Design the brace that stiffens the corner between a wooden post and the foot below it, on a light floor mirror. There are four per mirror, 800 a year. The datum is the corner where the post's side meets the foot's top.

- Post: vertical, straight for 115 mm up, with a flat 16 mm wide between rounded edges. Its grain runs upright. Dowel holes 6.1 mm across and 16 mm deep are at 25 and 70 mm up.
- Foot: flat for 67 mm out from the post and 26 mm wide, grain lengthwise. A similar hole is 15 mm out.
- Worst load: 29 N m between post and foot, fore or aft, when the whole weight lands on one toe. The post's middle is 22.5 mm behind the datum.
- Bedroom air, with seasonal changes in humidity. It is seen from the side and touched when cleaning.

I make it in cherry, 65 mm out by 115 mm up, so it uses nearly all the flat on both neighbours. At 15 mm thick it sits just inside the post's 16 mm flat.

Its grain runs upright like the post's, so the long glue joint is between faces that shrink alike. Across the foot the grains cross. There only one dowel holds it, 15 mm from the post, and the rest stands dry and is free to shrink.

If the outer end carried the whole moment, it would press on the foot with 29,000 / 87.5 = 330 N. Over the 115 × 15 mm glue face that is 0.2 MPa in shear. The force acts 65 mm out from that face, so it also tries to peel the joint open at the foot, with 6 × 330 × 65 / (15 × 115²) = 0.65 MPa. Cherry bears about 4 MPa across the grain, so the joint holds.

The outline is a 60 mm arc from the top that runs smoothly into a second arc down to the foot. It is routed from both faces, with 2 mm eased edges along the curve. The three dowel holes, 6.1 mm across and 16 mm deep, are drilled in a jig.

The part in CadQuery (millimetres):

```python
"""Gusset."""

import cadquery as cq

EASE = 2  # radius of eased edges
GLUE_ROOM = 1  # beyond the end of each dowel
GUSSET_W, GUSSET_H = 65, 115
GUSSET_T = 15
GUSSET_KNEE, GUSSET_R = (51, 76), 60  # the crown's arc runs into the flank at the knee
DOWEL_L = 30
DOWEL_HOLE = 6.1
DOWEL_HEIGHTS = (25, 70)
DOWEL_OUT = 15  # from the upright; further out the gusset stands dry on the foot, free to shrink
DOWEL_DEPTH = DOWEL_L / 2 + GLUE_ROOM


def gusset_outline():
    return (
        cq.Workplane("XZ")
        .moveTo(0, GUSSET_H)
        .radiusArc(GUSSET_KNEE, GUSSET_R)
        .tangentArcPoint((GUSSET_W, 0), relative=False)
        .lineTo(0, 0)
        .close()
    )


gusset = gusset_outline().extrude(GUSSET_T / 2, both=True)
gusset = gusset.edges("%CIRCLE").fillet(EASE)
gusset = (
    gusset.faces("<X")
    .workplane(origin=(0, 0, 0))
    .pushPoints([(0, z) for z in DOWEL_HEIGHTS])
    .hole(DOWEL_HOLE, DOWEL_DEPTH)
)
gusset = (
    gusset.faces("<Z")
    .workplane(origin=(DOWEL_OUT, 0, 0))
    .hole(DOWEL_HOLE, DOWEL_DEPTH)
)

result = gusset
```
